A steel journal of 14.92 mm rocks slowly, 15° each way, in a 19 mm bore of an aluminium bracket on a rover, and needs a bearing there that also takes end thrust. The bracket's bore is 15 mm deep and its last 3 mm hold a ring seal; in front, the axle's flat face, with an 18 mm hole whose open keyway is 6 mm wide and reaches 11.8 mm from the axis, stands 2 mm off the bracket, and a second seal of 24 mm bore lies in that gap round the bearing. It carries up to 1.5 kN across and 0.7 kN along the shaft, greased but close to abrasive dust, and four are needed a year.

Slow rocking under load suits a greased bronze bush better than a ball bearing, whose balls would press on the same few spots. I use phosphor bronze, which bears some grit.

The bore is 15 mm, for 0.08 mm of play on the journal before pressing and a little over 0.05 mm after. With a length of 12 mm, 1.5 kN gives 8 MPa, a light load for this bronze. The outside is 0.05 mm over the bracket's 19 mm, so the bush presses in and stays.

A flange 24 mm across and 2 mm thick fills the gap to the axle and takes the thrust at about 4.4 MPa, on what the hole and its keyway leave of the axle's face. It also locates the seal round it. Seat and bore are turned in one chucking, so they run true to each other. The leading end is chamfered for pressing in.

The part in FreeCAD (millimetres):

```python
"""Pivot bush."""

import FreeCAD as App
import Part
from FreeCAD import Vector

PRESS = 0.05
JOURNAL_D = 15
BUSH_FLANGE = 2
BUSH_WALL = 2
PIVOT_BUSH_L = 12
FLANGE_SEAL = (24, 2.62)


def turned(*points):
    """Half section of a round piece: (diameter, z), or (diameter, z, chamfer)."""
    spots, outline = [Vector(p[0] / 2, 0, p[1]) for p in points], []
    for k, (spot, point) in enumerate(zip(spots, points)):
        beside = spots[k - 1], spots[(k + 1) % len(spots)]
        outline += [spot + (other - spot).normalize() * point[2] for other in beside] if len(point) > 2 else [spot]
    return Part.Face(Part.makePolygon(outline + [outline[0]]))


bore = JOURNAL_D
hole = JOURNAL_D + 2 * BUSH_WALL
length = PIVOT_BUSH_L
flange = FLANGE_SEAL[0]

outside = hole + PRESS
section = turned((bore, -BUSH_FLANGE, 0.5), (flange, -BUSH_FLANGE, 0.3), (flange, 0), (outside, 0), (outside, length, 0.5), (bore, length, 0.5))

result = section.revolve(Vector(0, 0, 0), Vector(0, 0, 1), 360)
Part.show(result)
```
